- Through axle for the two front road wheels of a tracked carrier. The wheels turn on their own ball bearings and the axle stands still.
- All places are from the carrier's centreline.
- Two pillow blocks with 25.4 mm bores hold it at ±243 mm; they slide on from the ends.
- The wheels' middles are at ±402 mm. Their bearings have 15.875 mm bores and reach from 353 to 411 mm.
- A 1 mm shim goes outside each wheel. The wheels must come off without a press.
- Worst load: 2,630 N on each wheel, in a 2 g bump.
- The axle may reach 500 mm to each side.
- Mud, water and grit. One axle a year.

Each wheel hangs 159 mm outside its block, so the bump makes 418 N m there. A bar that fits the wheel bearings throughout would bear about 1,075 MPa and bend for good. I therefore step it: 25.35 mm through the blocks, which bears 262 MPa, and 15.825 mm under the wheels.

The shoulders are at ±353 mm, where they also locate the inner bearings. The load's lever there is only 49 mm: 129 N m / 389 mm³ = 331 MPa. A 0.8 mm radius eases the corner. Quenched and tempered 42CrMo4 stands this with room to spare.

Outside each wheel, at 412.4 mm, is a groove of 12 mm diameter and 1.35 mm width for a DIN 6799 clip. It leaves 0.4 mm of play beyond the shim, and no wheel load bends the bar there. The axle is 910.8 mm long.

It is turned, and the middle is ground. Both diameters are 0.05 mm under the bores, to leave room for zinc plating.

CAD program (build123d, mm):

```python
"""Front road axle. With the whole loaded carrier on it at 2 g it bears 262 MPa in the pillow blocks and 330 at the shoulders."""

from build123d import *

HUB_SHORT, HUB_LONG = 9, 49                        # to the outer faces of the two bearings
TRACK_Y = 360
LANE = 46
OUTER_LANE = TRACK_Y + LANE
FRONT_LANE = 402
AXLE_BORE, STUB_BORE, SHAFT_BORE, SLIDE_FIT = 15.875, 19.05, 25.4, 0.05   # the bearings' bores, 5/8, 3/4 and 1 inch; the fit leaves room for zinc
AXLE_D, STUB_D, SHAFT_D = (bore - SLIDE_FIT for bore in (AXLE_BORE, STUB_BORE, SHAFT_BORE))
WHEEL_CLIP, CLIP_GROOVE_W, SHIM_T, END_PLAY = (12, 23, 1.3), 1.35, 1, 0.4  # DIN 6799 size 12 and its groove; a shim is picked for each wheel
AXLE_END = OUTER_LANE + HUB_LONG + END_PLAY        # how far the axle reaches to each side
CAP_THREAD, CAP_THREAD_DEPTH, CAP_DRILL_DEPTH = 8, 16, 22
CHAMFER = 0.8
ON_FLOOR = (Align.CENTER, Align.CENTER, Align.MIN)
HANGING = (Align.CENTER, Align.CENTER, Align.MAX)


def bright_bar(d, start, end, tapped_ends=()):
    """Bar along Z with chamfered ends; the ends named (-1, 1) are tapped, on this axle none."""
    with BuildPart() as bar:
        with Locations((0, 0, start)):
            Cylinder(d / 2, end - start, align=ON_FLOOR)
        chamfer(bar.edges().filter_by(GeomType.CIRCLE), CHAMFER)
        for s in tapped_ends:
            with Locations(Plane((0, 0, end if s > 0 else start), z_dir=(0, 0, s))):
                Cylinder(CAP_THREAD / 2, CAP_THREAD_DEPTH, align=HANGING, mode=Mode.SUBTRACT)
                Cylinder(6.8 / 2, CAP_DRILL_DEPTH, align=HANGING, mode=Mode.SUBTRACT)
    return bar.part


def clip_groove(lane):
    """Where the groove outside a road wheel starts."""
    return lane + HUB_SHORT + SHIM_T + END_PLAY


def road_axle(lane):
    with BuildPart() as axle:
        add(bright_bar(AXLE_D, -AXLE_END, AXLE_END))
        with Locations(*[(0, 0, s * (clip_groove(lane) + CLIP_GROOVE_W / 2)) for s in (-1, 1)]):
            Cylinder(AXLE_D, CLIP_GROOVE_W, mode=Mode.SUBTRACT)
            Cylinder(WHEEL_CLIP[0] / 2, CLIP_GROOVE_W)
    return axle.part


FRONT_SHOULDER = FRONT_LANE - HUB_LONG
bar = road_axle(FRONT_LANE)
d = SHAFT_D
start = -FRONT_SHOULDER
end = FRONT_SHOULDER

with BuildPart() as stepped:
    add(bar)
    with Locations((0, 0, start)):
        Cylinder(d / 2, end - start, align=ON_FLOOR)
    fillet(stepped.edges().filter_by(GeomType.CIRCLE).filter_by(lambda e: e.radius < d / 2 - 2 * CHAMFER and min(abs(e.center().Z - z) for z in (start, end)) < 0.01), CHAMFER)

result = stepped.part
```
